This part ties a locking gas spring to the underside of a desk riser's top, and carries the release handle. Depths are under the board; x runs from the handle's pivot towards the spring.

- Rod: 10 mm, threaded, 13.5 mm deep, tip at x = 14. It pushes towards the handle with up to 2,500 N, through a ball seat 21 mm across.
- On the tip side a nut and washer need 12.2 mm.
- A moving sleeve, 28 mm across, comes to x = 37.2.
- Handle: hub 25.4 mm wide on a 5 mm pin, 31 mm deep. At rest its heel needs a stop 25 mm deep, at x = 30 to 33. At full pull it needs stops at x = −15, 7 to 14 mm deep, 13 to 16 mm either side of the middle, for 440 N in all.
- Board: 18 mm MDF, worked from below. Posts stand from 77 mm sideways.
- The desk is at 43 mm. Sheet up to 3 mm; 20,000 a year.

One folded sheet can do both jobs: a web across the rod, two cheeks for the handle, and feet against the board. I use 2.66 mm S235, zinc plated, made in a progressive die.

The web starts at x = 30. That leaves room for the nut on the tip side and 4.5 mm to the sleeve. The cheeks are 26 mm apart, so the seat's rim reaches the start of their bends and the push goes mostly into the web's sides as shear, about 21 MPa. A proof load must confirm it.

The rod pushes 13.5 mm below the board and tips the bracket about the feet's outer edge. The four M5 screws sit 32 mm from that edge, at x = 17, so together they pull with 2,500 × 13.5/32 = 1,050 N, into threaded inserts. The feet are too thin to share this evenly: the two screws next to the cheeks take nearly all of it, about 530 N each, and prying adds some. The proof load must show that their inserts hold.

The web's lower edge, 25 mm deep, is the heel's stop, and the cheeks' outer edges stop the full pull. Rounded lobes carry the 5.2 mm pin holes and end 5 mm above the desk. Slots between feet and web let the folds run separately.

The part in CadQuery (millimetres):

```python
"""Spring bracket. The web takes the rod, the cheeks the handle; the origin is on the board, above the handle's pivot."""

import math

import cadquery as cq

DROP = 13.5
PIN_HOLE = 5.2
M5_HOLE = 5.5
ROD_HOLE = 10.6
SHEET = 2.66  # 12 gauge
HANDLE_DROP = 31
LOBE_W = 16
LOBE_R = 7
WEB_X, WEB_TOP, WEB_DEPTH, CHEEK_GAP = 30, 3, 25, 26  # x from the handle's pivot, depths under the board
FEET_FROM, FEET_TO, FEET_Y, FEET_SCREWS = -15, 24, 62, ((17, 27), (17, 53))
STOP_DEPTHS = (7, 14)  # the handle's stop meets the cheeks' edges between these
RELIEF_W, RELIEF_DEPTH, RELIEF_R = 3, 7, 1.4  # between foot and web
SIDES = (-1, 1)  # signs for mirrored places


def channel(width, depth, height, t):
    """A bent U whose back stands at x = 0 and whose flanges run towards -x, hanging down from z = 0."""
    outer = (
        cq.Workplane("XY")
        .box(depth, width, height, centered=(False, True, False))
        .translate((-depth, 0, -height))
        .edges("|Z and >X")
        .fillet(2 * t)
    )
    inner = (
        cq.Workplane("XY")
        .box(depth, width - 2 * t, height, centered=(False, True, False))
        .translate((-depth - t, 0, -height))
        .edges("|Z and >X")
        .fillet(t)
    )
    return outer.cut(inner)


CHEEK = [(WEB_X - 2 * SHEET, WEB_DEPTH), *[(-s * LOBE_W / 2, HANDLE_DROP + LOBE_R) for s in SIDES], (FEET_FROM, STOP_DEPTHS[1])]

# side view of the web and cheeks
web = [(FEET_TO + RELIEF_W, -WEB_TOP), (WEB_X + SHEET, -WEB_TOP), (WEB_X + SHEET, -WEB_DEPTH)]
side = (
    cq.Workplane("XZ")
    .polyline([(FEET_FROM, -2 * SHEET), (FEET_TO + RELIEF_W, -2 * SHEET), *web, *[(x, -z) for x, z in CHEEK]])
    .close()
    .extrude(CHEEK_GAP, both=True)
    .edges("|Y and <Z")
    .fillet(LOBE_R)
)
relief = (
    cq.Workplane("XY")
    .box(RELIEF_W, 2 * CHEEK_GAP, 2 * RELIEF_DEPTH)
    .edges("|Y")
    .fillet(RELIEF_R)
    .translate((FEET_TO + RELIEF_W / 2, 0, 0))
)
pin_hole = cq.Workplane("XZ").center(0, -HANDLE_DROP).circle(PIN_HOLE / 2).extrude(CHEEK_GAP, both=True)

bracket = (
    channel(CHEEK_GAP + 2 * SHEET, WEB_X + SHEET - FEET_FROM, HANDLE_DROP + LOBE_R, SHEET)
    .translate((WEB_X + SHEET, 0, 0))
    .intersect(side)
    .cut(relief)
    .cut(pin_hole)
)

# feet, bent outwards from the cheeks
bend_y, bend_z = CHEEK_GAP / 2 + 2 * SHEET, -2 * SHEET
diagonal = math.sqrt(0.5)
foot = (
    cq.Workplane("YZ", origin=(FEET_FROM, 0, 0))
    .moveTo(FEET_Y, 0)
    .lineTo(bend_y, 0)
    .threePointArc(
        (bend_y - 2 * SHEET * diagonal, bend_z + 2 * SHEET * diagonal),
        (bend_y - 2 * SHEET, bend_z),
    )
    .lineTo(bend_y - SHEET, bend_z)
    .threePointArc(
        (bend_y - SHEET * diagonal, bend_z + SHEET * diagonal),
        (bend_y, -SHEET),
    )
    .lineTo(FEET_Y, -SHEET)
    .close()
    .extrude(FEET_TO - FEET_FROM)
)
bracket = bracket.union(foot).union(foot.mirror("XZ"))

screw_holes = (
    cq.Workplane("XY")
    .pushPoints([(x, s * y) for x, y in FEET_SCREWS for s in SIDES])
    .circle(M5_HOLE / 2)
    .extrude(-2 * SHEET)
)
rod_hole = cq.Workplane("YZ").center(0, -DROP).circle(ROD_HOLE / 2).extrude(WEB_X + 2 * SHEET)

result = bracket.cut(screw_holes).cut(rod_hole)
```
